Please design the body of a vacuum blade that carries one 200 mm wafer on a robot. Datum: rear edge (y) and centre line (x), in mm.

- Wrist adapter, on the wafer side: M3 screws at y 7.8, x 0 and ±31.2, and at y 33.3, x 0. Vacuum ports at y 7.8, x ±24.25, 0.5 bar below the room, each sealed by an O-ring in the adapter.
- Wafer: 53 g, centre at y 170. Lifting puts 1.05 N on each side there. It must also hold at 1.2 g sideways. Tip sag at rest: 0.3 at most.
- Under the wafer, 3.6 thick at most.
- A fixed chuck, 30 across, stands at y 170, x 0. The blade lowers past it and withdraws backwards.
- Two flat round-ended covers, 155 × 6.3 × 0.7, close the air passages airtight and flush with the underside. They are centred at x ±24.25, y 82.15.

Room: 230 × 80. Mass: 95 g. Clean room, room temperature; no bare metal or paint on the wafer. We need 200 a year.

The chuck rules out a solid plate, so the body is a fork with a 38.5 mm gap. It is milled from both faces in aluminium 6061-T6: steel at this size would weigh about 240 g. Hard anodising puts oxide, not metal, against the wafer.

The lands are 3.4 mm thick, inside the 3.6 mm limit. The middle is 3.0 mm, so the wafer touches only the lands. The 4.0 mm root stops at y = 66.5, 3.5 mm behind the wafer's rim. The tips sag an estimated 0.09 mm at rest, to be tested.

Straight channels, 3.5 × 1.0 mm, join the ports to a pocket in each land. Two pockets of 69 mm² pull with 6.9 N. At a friction of 0.3 that holds about 4.0 g sideways, to be tested.

Each cover stops on a 0.55 mm seat in a recess 0.7 mm deep. The seat keeps the epoxy, which lies in a groove outside it, out of the air path.

CAD program (CadQuery, mm):

```python
"""Fork body, drawn upside down: z = 0 is the underside, where the covers lie, and the wafer face looks toward -z."""

from math import dist, radians, sqrt, tan
import cadquery as cq

LENGTH = 207
WIDTH = 70
FINGER_W = 5
SHOULDER_Y = 182
PRONG_GAP = 38.5
SIDE_STEP_Y = 135.5  # the right prong narrows here
SLOT_RIGHT_X = 9.6
SLOT_Y = 71.5
HOLLOW_R = 10
CORNER_R = 0.5
EDGE_BREAK = 0.2
ROOT_T = 4.0
MIDDLE_T = 3.0
LAND_T = 3.4  # passes between 200 mm wafers at the SEMI E1 cassette pitch of 6.35 with 1.1 clear a side
ROOT_END_Y = 66.5  # step on the wafer face
LAND_START_Y = 145  # step on the wafer face
STEP_R = 0.5  # cove that keeps the root step from being a notch
BEVEL_L = 10
BEVEL_ANGLE = 12
MOUNT_D = 3.4
MOUNT_PITCH = 31.2
REAR_ROW_Y = 7.8
FRONT_HOLE_Y = 33.3
LEAD_IN = 0.3
CHANNEL_PITCH = 48.5
INLET_D = 2.5  # on the wafer face
SUCTION_D = 3.5  # on the wafer face
SUCTION_Y = 156.5
CHANNEL_W = 3.5
CHANNEL_DEPTH = 1  # below the seat
POCKET_W = 4  # on the wafer face
POCKET_RUN = 12  # between the centres of its ends
POCKET_DEPTH = 0.4
COVER_W = 6.3
COVER_T = 0.7
BOND_SIDE = 0.15  # clearance a side in the recess, for a laser-cut edge
GLUE_GROOVE_W = 1  # along the wall of the recess
GLUE_GROOVE_DEPTH = 0.2  # below the seat: the thickness of the bond
CHANNEL_XS = (-CHANNEL_PITCH / 2, CHANNEL_PITCH / 2)
CHANNEL_RUN = SUCTION_Y - REAR_ROW_Y
CHANNEL_MID_Y = REAR_ROW_Y + CHANNEL_RUN / 2
POCKET_MID_Y = SUCTION_Y + POCKET_RUN / 2
RECESS_W = COVER_W + 2 * BOND_SIDE
RECESS_DEPTH = COVER_T
SEAT_W = RECESS_W - 2 * GLUE_GROOVE_W
SUCTION_SINK_D = SUCTION_D + 2 * (POCKET_DEPTH + EDGE_BREAK)
BEVEL_START_Y = LENGTH - BEVEL_L
BEVEL_DROP = BEVEL_L * tan(radians(BEVEL_ANGLE))
MOUNT_HOLES = [(-MOUNT_PITCH, REAR_ROW_Y), (0, REAR_ROW_Y), (MOUNT_PITCH, REAR_ROW_Y), (0, FRONT_HOLE_Y)]
INLETS = [(x, REAR_ROW_Y) for x in CHANNEL_XS]
SUCTION_HOLES = [(x, SUCTION_Y) for x in CHANNEL_XS]
CHANNEL_CENTRES = [(x, CHANNEL_MID_Y) for x in CHANNEL_XS]
POCKET_CENTRES = [(x, POCKET_MID_Y) for x in CHANNEL_XS]


def fork_outline():
    """The blade in plan: a rectangle less three round-cornered notches that open toward the tips."""
    side = WIDTH / 2
    finger = side - FINGER_W
    prong = PRONG_GAP / 2
    # the slot's right wall meets the rounded corner of the side step
    meet_y = SIDE_STEP_Y + HOLLOW_R - sqrt(HOLLOW_R**2 - (SLOT_RIGHT_X - prong + HOLLOW_R) ** 2)
    return (
        cq.Workplane("XY")
        .moveTo(-side, 0)
        .lineTo(side, 0)
        .lineTo(side, LENGTH)
        .lineTo(finger, LENGTH)
        .lineTo(finger, SHOULDER_Y + HOLLOW_R)
        .tangentArcPoint((finger - HOLLOW_R, SHOULDER_Y), relative=False)
        .lineTo(prong, SHOULDER_Y)
        .lineTo(prong, SIDE_STEP_Y + HOLLOW_R)
        .tangentArcPoint((SLOT_RIGHT_X, meet_y), relative=False)
        .lineTo(SLOT_RIGHT_X, SLOT_Y + HOLLOW_R)
        .tangentArcPoint((SLOT_RIGHT_X - HOLLOW_R, SLOT_Y), relative=False)
        .lineTo(-prong + HOLLOW_R, SLOT_Y)
        .tangentArcPoint((-prong, SLOT_Y + HOLLOW_R), relative=False)
        .lineTo(-prong, SHOULDER_Y)
        .lineTo(-finger + HOLLOW_R, SHOULDER_Y)
        .tangentArcPoint((-finger, SHOULDER_Y + HOLLOW_R), relative=False)
        .lineTo(-finger, LENGTH)
        .lineTo(-side, LENGTH)
        .close()
    )


def is_sharp_corner(edge):
    c = edge.Center()
    return (
        c.y < CORNER_R
        or c.y > LENGTH - CORNER_R
        or abs(c.y - SHOULDER_Y) < CORNER_R and abs(c.x) < PRONG_GAP / 2 + CORNER_R
        or abs(c.y - SIDE_STEP_Y) < CORNER_R
    )


def slots(centres, run, width, z, height):
    """Lengthwise slots, extruded from z by a signed height."""
    return (
        cq.Workplane("XY", origin=(0, 0, z))
        .pushPoints(centres)
        .slot2D(run + width, width, 90)
        .extrude(height)
    )


def wafer_side(z):
    """A workplane that looks toward -z; its x runs backward, which the symmetric hole patterns allow."""
    return cq.Workplane(cq.Plane(origin=(0, 0, z), xDir=(-1, 0, 0), normal=(0, 0, -1)))


fork = fork_outline().extrude(-ROOT_T)
fork = fork.edges("|Z").filter(is_sharp_corner).fillet(CORNER_R)  # the sharp outer corners would chip

# Wafer face: the lands, and the relief behind them
relief = (
    cq.Workplane("YZ")
    .moveTo(ROOT_END_Y, -ROOT_T)
    .lineTo(LENGTH, -ROOT_T)
    .lineTo(LENGTH, -LAND_T)
    .lineTo(LAND_START_Y, -LAND_T)
    .lineTo(LAND_START_Y, -MIDDLE_T)
    .lineTo(ROOT_END_Y + STEP_R, -MIDDLE_T)
    .tangentArcPoint((ROOT_END_Y, -MIDDLE_T - STEP_R), relative=False)
    .close()
    .extrude(WIDTH, both=True)
)
fork = fork.cut(relief)

# Cover face: a bevel on each fingertip, which clears the next wafer down in a cassette
bevel = (
    cq.Workplane("YZ")
    .polyline([(BEVEL_START_Y, 0), (LENGTH, -BEVEL_DROP), (LENGTH, 0)])
    .close()
    .extrude(WIDTH, both=True)
)
fork = fork.cut(bevel)

# Edges broken all round both faces; the bevel's crease and the feet of the steps stay as they are
creases = [(BEVEL_START_Y, 0), (ROOT_END_Y + STEP_R, -MIDDLE_T), (LAND_START_Y, -MIDDLE_T)]
fork = (
    fork.faces("%PLANE")
    .filter(lambda f: abs(f.normalAt().z) > 0.9)
    .edges()
    .filter(lambda e: all(dist((e.Center().y, e.Center().z), c) > 0.01 for c in creases))
    .chamfer(EDGE_BREAK)
)

# Cover recesses, with a lead-in
fork = fork.cut(slots(CHANNEL_CENTRES, CHANNEL_RUN, RECESS_W, 0, -RECESS_DEPTH))
fork = fork.newObject(fork.faces(">Z").val().innerWires()).edges().chamfer(LEAD_IN)

# Glue grooves round the floors of the recesses, which leave the seats standing
glue_grooves = slots(CHANNEL_CENTRES, CHANNEL_RUN, RECESS_W, -RECESS_DEPTH, -GLUE_GROOVE_DEPTH).cut(
    slots(CHANNEL_CENTRES, CHANNEL_RUN, SEAT_W, -RECESS_DEPTH, -GLUE_GROOVE_DEPTH)
)
fork = fork.cut(glue_grooves)

# Vacuum channels, sunk into the floors of the recesses
fork = fork.cut(slots(CHANNEL_CENTRES, CHANNEL_RUN, CHANNEL_W, -RECESS_DEPTH, -CHANNEL_DEPTH))

# Suction pockets in the lands
fork = fork.cut(slots(POCKET_CENTRES, POCKET_RUN, POCKET_W, -LAND_T, POCKET_DEPTH))
pocket_rims = cq.selectors.BoxSelector(
    (-WIDTH / 2, SUCTION_Y - POCKET_W, -LAND_T - 0.1),
    (WIDTH / 2, SUCTION_Y + POCKET_RUN + POCKET_W, -LAND_T + 0.1),
    boundingbox=True,
)
fork = fork.edges(pocket_rims).chamfer(EDGE_BREAK)

# Suction holes and inlets, which open on the wafer face only; a countersink rings the rear end of each pocket
fork = (
    fork.copyWorkplane(wafer_side(-LAND_T))
    .pushPoints(SUCTION_HOLES)
    .cskHole(SUCTION_D, SUCTION_SINK_D, 90)
)
fork = (
    fork.copyWorkplane(wafer_side(-ROOT_T))
    .pushPoints(INLETS)
    .cskHole(INLET_D, INLET_D + 2 * LEAD_IN, 90)
)

# Mounting holes, chamfered on both faces
fork = fork.copyWorkplane(cq.Workplane("XY")).pushPoints(MOUNT_HOLES).hole(MOUNT_D)
fork = fork.edges("%CIRCLE").filter(lambda e: abs(e.radius() - MOUNT_D / 2) < 0.001).chamfer(LEAD_IN)

result = fork
```
